The wheeled base of a wall plastering machine has two rear castor mountings, and this part ties them together so that the base keeps its shape. Their facing ends are 800 mm apart; each is an open steel box end, 100 mm deep, 40 mm high and 3 mm in the wall, and on one side the machine's housing comes down to within 30 mm of their common centre line. A castor carrying 1.1 kN stands up to 38 mm off its swivel axis, the crew will step on the middle with 800 N, everything gets wet with mortar, and 400 are needed a year.

The tie has to bend little and join two open box ends. I use 40 × 40 × 2 square tube in S235, sawn square to 800 mm, welded in and powder coated with the base.

The height is not free: only the top and bottom walls of the mountings offer metal to weld to, so the tube must be 40 high to meet both. At 40 wide it stays 10 mm clear of the housing.

The castors carry the tube, and their swivel axes are 920 mm apart, so a foot in the middle gives at most 800 × 920 / 4 = 184 N m. On a section modulus of 3540 mm³ that is 52 MPa, with 0.9 mm of sag. The castor's offset adds 1.1 kN × 38 mm = 42 N m, or 12 MPa. The 2 mm wall is therefore ample, and it still welds easily to 3 mm. There are no holes, so sawing is the only shaping step.

The model, in CadQuery:

```python
"""Rear tube."""

import cadquery as cq

BASE_TUBE = 40
BASE_WALL = 2
REAR_Y = 275
PAD_L = 120
REAR_CASTOR = (460, REAR_Y)


def box_section(w, h, wall):
    """Returns a rectangular tube's section."""
    return (
        cq.Sketch()
        .rect(w, h)
        .vertices()
        .fillet(1.5 * wall)
        .reset()
        .face(
            cq.Sketch().rect(w - 2 * wall, h - 2 * wall).vertices().fillet(0.5 * wall),
            mode="s",
        )
    )


w = BASE_TUBE
h = BASE_TUBE
wall = BASE_WALL
length = 2 * REAR_CASTOR[0] - PAD_L

result = cq.Workplane("XY").placeSketch(box_section(w, h, wall)).extrude(length / 2, both=True)
```
